An eccentric nods a toy's head through this part, 30 times a minute, greased and indoors. The eccentric is an acetal disc 11 mm across and 3 mm wide, 3.2 mm off its shaft's axis; the head's lever ends in a parallel acetal pin of 4.4 mm, whose axis is 34.7 mm from the shaft's when the eccentric points straight at it. Beside the eccentric there is 3.2 mm between a flange and the gearbox cover, and nothing else holds the part sideways. In normal running it carries about 2 N, but a child leaning on the head at either end of the nod pushes or pulls it with up to 148 N. We need 300,000 a year.

The centres follow from the neighbours: 34.7 − 3.2 = 31.5 mm. Both pins are acetal, so I mould the link in PA6, which runs well against it.

Width is the tight dimension. Of the 3.2 mm I use 2.6 and leave the rest as side play. The bores are 11.2 and 4.5 mm, with rims of about 1.7 mm. At 148 N the 4.6 × 2.6 mm bar carries 12 MPa and the rims about 17 MPa, which is comfortable.

Sideways buckling is less so. With freely tilting ends and moist nylon at 1,200 MPa, the bar gives way near 80 N. The eyes' width resists tilting once their play is used up, and fully held ends would give four times as much. The truth lies between, so the push at the end of the nod has to be tested on first samples.

The model, in FreeCAD:

```python
"""Neck link. The origin is the centre of the eccentric's bore, on the face toward the flange; x points to the lever's pin, z to the gearbox cover."""

import math
import FreeCAD as App
import Part
from FreeCAD import Vector

NECK, NOD_LEVER, LEVER_UP = (0, 70), 17, -52  # the lever under the pivot, and its angle with the head raised
CAM, THROW = (-20, 40), 3.2  # 20 degrees of nod are left after the play of the pivots


def polar(centre, radius, angle):
    return centre[0] + radius * math.cos(math.radians(angle)), centre[1] + radius * math.sin(math.radians(angle))


def bearing(a, b):
    return math.degrees(math.atan2(b[1] - a[1], b[0] - a[0]))


LEVER_PIN = polar(NECK, NOD_LEVER, LEVER_UP)
CRANK_ANGLE = bearing(CAM, LEVER_PIN)  # top dead centre: head up
ECCENTRIC = polar(CAM, THROW, CRANK_ANGLE)
LINK_L = math.dist(ECCENTRIC, LEVER_PIN)
RUN = 0.1
PLAY = 0.2
LINK_Y = (7.5, 10.1)
ECCENTRIC_D, LEVER_PIN_D, LINK_RIM = 11, 4.4, 1.8


def pilot(mouth, depth, d, lead=0.3):
    """A hole with a lead-in, d across at half its depth."""
    flare = Part.makeCone(d / 2 + lead, d / 2, lead, mouth)
    bore = Part.makeCylinder(d / 2, depth - lead, mouth + Vector(0, 0, lead))
    return bore.fuse(flare)


thickness = LINK_Y[1] - LINK_Y[0]
big_r = ECCENTRIC_D / 2 + LINK_RIM
small_r = LEVER_PIN_D / 2 + LINK_RIM
half_w = 4.6 / 2

# The bar's sides meet the two round ends at these x
x1 = math.sqrt(big_r**2 - half_w**2)
x2 = LINK_L - math.sqrt(small_r**2 - half_w**2)

outline = Part.Wire([
    Part.LineSegment(Vector(x1, -half_w, 0), Vector(x2, -half_w, 0)).toShape(),
    Part.Arc(Vector(x2, -half_w, 0), Vector(LINK_L + small_r, 0, 0), Vector(x2, half_w, 0)).toShape(),
    Part.LineSegment(Vector(x2, half_w, 0), Vector(x1, half_w, 0)).toShape(),
    Part.Arc(Vector(x1, half_w, 0), Vector(-big_r, 0, 0), Vector(x1, -half_w, 0)).toShape(),
])
link = Part.Face(outline).extrude(Vector(0, 0, thickness))

for x, d in ((0, ECCENTRIC_D + PLAY), (LINK_L, LEVER_PIN_D + RUN)):
    link = link.cut(pilot(Vector(x, 0, 0), thickness, d))

result = link
Part.show(result)
```
